A toy robot's back needs a housing for its electronics that also roofs over the legs when the robot folds; 60,000 a year. From the robot's middle plane, the lower torso screws and the rear of the torso's flange, it meets four torso screws at ±23.3 mm, 0 and 35.5 mm up; a circuit board with holes at ±19 mm, 55 and 90 mm up, its rear face 2.6 mm back; a 10 × 8 mm push button 71 mm up, whose top stands 20 mm back; and two fins, each with pegs 1 mm down and 29 mm up at ±44.5 mm. It must also take a 40 × 25 × 6.5 mm lithium cell, shut in by a screwed cover, and a 16 mm foil that senses a finger through the skin.

Everything but the fins mounts from the front, so the pack is an open tray in injection moulded ABS, with every boss standing on its back wall. One straight draw forms it, and the outer face stays free of screws.

The skin is 2 mm thick and lies 15 mm behind the flange. That gives depth for the board and lets the foil, stuck inside, sense a finger through plain plastic.

Four bosses meet the torso's flange and four carry the board. Two more, level with the cell, take the cover's screws and end 0.6 mm ahead of the cell's front face, so the cover leaves it room to swell. The button's opening has 0.2 mm all round and lies in a shallow pocket that guides the finger.

Wings carry the outline out to 54 mm on each side. They cover the legs in the folded form and hold the fins, whose pegs fit 3.1 mm holes.

The part in FreeCAD (millimetres):

```python
"""Back pack. x = 0 is the robot's middle plane, +y its back and +z up; the lower torso screws lie at z = 143, the rear of the torso's flange at y = 35."""

import math
import FreeCAD as App
import Part
from FreeCAD import Vector

WALL = 2
DRAFT = 1  # degrees, on walls
PIN_DRAFT = 0.6
PEG_HOLE = 3.1
PILOT_D = 2.08
PILOT_DRAFT = 0.55
BOSS_D = 5.2
PACK_SCREWS = [(23.3, 143), (23.3, 178.5)]
FLANGE_Y = (32.6, 35)
PACK, PACK_Y = [(33, 126, 12), (33, 260, 12), (-33, 260, 12), (-33, 126, 12)], (30, 50)
PACK_TOP = 243.8
WING, WING_Y = [(28, 138), (35, 118, 2), (54, 118, 2), (54, 221, 2), (47, 228), (28, 228)], 48.3
WING_EDGE = [(38.5, 112), (39.5, 156, 30), (23, 176, 6), (23, 212), (32, 224), (32, 250)]
PACK_BLOCK, PACK_BLOCK_Y = [(28, 224), (46, 224), (46, 243, 1.5), (28, 243)], 45
FIN_AT, FIN_PEGS = (44.5, 120), (22, 52)
BUTTON_Z = 214
BUTTON_SIZE = (10, 8)
BUTTON_POCKET, BUTTON_POCKET_DEPTH = [(7.5, 208, 1.5), (7.5, 222, 1.5)], 0.8
BOARD_Y = 36
BOARD_T = 1.6
BOARD_Z = 212
BOARD_HOLES = [(19, -14), (-19, -14), (19, 21), (-19, 21)]
CELL_SIZE = (40, 6.5, 25)
CELL_Z = 160.8
CELL_ROOM = 0.6
CELL_SCREW_X = 25.6


def lean(depth, degrees=DRAFT):
    """How far a drafted wall leans over that depth."""
    return abs(depth) * math.tan(math.radians(degrees))


def spot(axis, at, h):
    """The point at height h along the axis; at is (y, z) for "x", (x, z) for "y" and (x, y) for "z"."""
    a, b = at[0], at[1]
    return Vector(*{"x": (h, a, b), "y": (a, h, b), "z": (a, b, h)}[axis])


def both(half):
    """A whole outline from its right half."""
    return [*half, *((-p[0], *p[1:]) for p in reversed(half) if p[0])]


def oblong(a0, a1, b0, b1, r=0):
    return [(a0, b0, r), (a1, b0, r), (a1, b1, r), (a0, b1, r)]


def corners(outline, inset):
    """Each corner of an outline of (a, b[, radius]) that is moved in by inset: its arc's start, middle and end, or its one point."""
    points = [Vector(p[0], p[1], 0) for p in outline]
    hand = math.copysign(1, sum(a.cross(b).z for a, b in zip(points, points[1:] + points[:1])))
    out = []
    for k, p in enumerate(points):
        u = (p - points[k - 1]).normalize()
        v = (points[(k + 1) % len(points)] - p).normalize()
        mitre = Vector(-(u + v).y, (u + v).x, 0) * (1 / (1 + u.dot(v)))
        turn = math.copysign(1, u.cross(v).z)
        p = p + mitre * (hand * inset)
        if len(outline[k]) < 3 or not outline[k][2]:
            out.append([p])
            continue
        r = max(outline[k][2] - inset * hand * turn, 0.2)
        reach, centre = r * abs(u.cross(v).z) / (1 + u.dot(v)), p + mitre * (turn * r)
        out.append([p - u * reach, centre + (p - centre).normalize() * r, p + v * reach])
    return out


def ring(axis, outline, h, inset=0.0):
    """The outline as a wire across the axis."""
    arcs = [[spot(axis, p, h) for p in corner] for corner in corners(outline, inset)]
    edges = []
    for arc, onward in zip(arcs, arcs[1:] + arcs[:1]):
        if len(arc) == 3:
            edges.append(Part.Arc(*arc).toShape())
        edges.append(Part.LineSegment(arc[-1], onward[0]).toShape())
    return Part.Wire(edges)


def slab(axis, outline, root, tip, inset=0.0, draft=DRAFT, bevel=0.0):
    """A drafted extrusion that narrows from root to tip, with a bevelled edge there if asked."""
    way = math.copysign(1, tip - root)
    top = inset + lean(abs(tip - root) - bevel, draft)
    rings = [ring(axis, outline, root, inset), ring(axis, outline, tip - way * bevel, top)]
    if bevel:
        rings.append(ring(axis, outline, tip, top + bevel))
    return Part.makeLoft(rings, True, True)


def prism(axis, outline, h0, h1, inset=0.0):
    return Part.Face(ring(axis, outline, h0, inset)).extrude(spot(axis, (0, 0), h1 - h0))


def post(axis, at, d, root, tip, draft=PIN_DRAFT):
    """A boss or core pin that is d across at its tip and grows toward its root."""
    return Part.makeCone(d / 2 + lean(tip - root, draft), d / 2, abs(tip - root), spot(axis, at, root), spot(axis, (0, 0), tip - root))


def rod(axis, at, d, h0, h1):
    return Part.makeCylinder(d / 2, h1 - h0, spot(axis, at, h0), spot(axis, (0, 0), 1))


def flipped(shape):
    return shape.mirror(Vector(0, 0, 0), Vector(1, 0, 0))


def pilot_hole(axis, at, mouth, end):
    """A tapered hole for a tapping screw."""
    return post(axis, at, PILOT_D - 2 * lean(end - mouth, PILOT_DRAFT), mouth, end, PILOT_DRAFT)


def pilot(axis, at, tip, wall, floor=1.4):
    """Boss and pilot hole for a screw's thread, from the outer face at wall to the boss's tip."""
    s = math.copysign(1, wall - tip)
    return post(axis, at, BOSS_D, wall - s, tip), pilot_hole(axis, at, tip, tip + s * min(abs(wall - tip) - floor, 8 * PILOT_D))


CELL_FRONT = PACK_Y[1] - WALL - CELL_SIZE[1] - CELL_ROOM  # of the room in which the cell may swell


def pack_body(inset=0.0):
    front, back = PACK_Y
    top = slab("y", oblong(-40, 40, 100, PACK_TOP), front - 3, back + 3, inset)

    # section of the wall with its rounded edge, from the axis of the lower corner outward
    root, tip, edge = front - bool(inset), back - inset, 7 - inset
    x, z, r = PACK[0]
    height = PACK[1][1] - z - r
    axis = Vector(x - r, 0, z + r)
    lip = inset + lean(tip - root - edge)
    sag = edge * (1 - math.sqrt(0.5)) + 0.02 * edge
    a, b, c, d, e, f = (Vector(px, py, z + r) for px, py in [
        (x - r, root), (x - inset, root), (x - lip, tip - edge), (x - lip - sag, tip - sag), (x - lip - edge, tip), (x - r, tip)])
    section = Part.Face(Part.Wire([
        Part.LineSegment(a, b).toShape(),
        Part.LineSegment(b, c).toShape(),
        Part.Arc(c, d, e).toShape(),
        Part.LineSegment(e, f).toShape(),
        Part.LineSegment(f, a).toShape(),
    ]))

    middle = Part.makeBox(2 * (x - r), tip - root, height, Vector(r - x, root, z + r))
    side = section.extrude(Vector(0, 0, height))
    corner = section.revolve(axis, Vector(0, 1, 0), 90)
    bottom = section.rotated(axis, Vector(0, 1, 0), 90).extrude(Vector(-2 * (x - r), 0, 0))
    body = middle.multiFuse([bottom, side, corner, flipped(side), flipped(corner)]).removeSplitter()
    return body.common(top)


def wing_body(inset=0.0):
    return [slab("y", WING, 20, WING_Y - inset, inset, bevel=1.5 - 0.6 * inset),
            slab("y", PACK_BLOCK, 20, PACK_BLOCK_Y - inset, inset, bevel=1.5 - 0.6 * inset)]


def board_holes():
    return [(x, BOARD_Z + z) for x, z in BOARD_HOLES]


def make_back_pack():
    front, back = PACK_Y

    plate, block = wing_body()
    wing = plate.fuse(block).removeSplitter()
    beside = slab("y", PACK, back + 5, front, -0.3 - lean(back + 5 - front))
    rooms = [*wing_body(WALL), slab("y", oblong(30, 43, 215, 235), 20, PACK_BLOCK_Y - WALL)]
    wing = wing.cut([room.cut(beside) for room in rooms]).removeSplitter()
    trims = [prism("x", [*WING_EDGE, (0, 250), (0, 112)], 0, 60), prism("z", oblong(0, 44, 0, front + 2), 100, 260)]
    wing = wing.cut([trim.cut(beside) for trim in trims]).removeSplitter()
    wing = wing.cut([rod("y", (FIN_AT[0], FIN_AT[1] + z), PEG_HOLE, 40, 50) for z in FIN_PEGS])

    pack = pack_body().multiFuse([wing, flipped(wing)]).removeSplitter()
    pack = pack.cut(pack_body(WALL)).removeSplitter()

    # bosses for torso, board and cell cover
    bosses, holes = [], []
    for at, tip in [*(((s * x, z), FLANGE_Y[1]) for x, z in PACK_SCREWS for s in (1, -1)), *((at, BOARD_Y + BOARD_T) for at in board_holes()),
                    *(((s * CELL_SCREW_X, CELL_Z), CELL_FRONT) for s in (1, -1))]:
        boss, hole = pilot("y", at, tip, back)
        bosses.append(boss)
        holes.append(hole)
    pack = pack.multiFuse(bosses).removeSplitter()
    pack = pack.cut(holes)

    pack = pack.cut(prism("y", oblong(-BUTTON_SIZE[0] / 2, BUTTON_SIZE[0] / 2, BUTTON_Z - BUTTON_SIZE[1] / 2, BUTTON_Z + BUTTON_SIZE[1] / 2, 1),
                          back - 3, back + 1, -0.2))
    pack = pack.cut(slab("y", both(BUTTON_POCKET), back, back - BUTTON_POCKET_DEPTH, draft=30))
    return pack.removeSplitter()


result = make_back_pack()
Part.show(result)
```
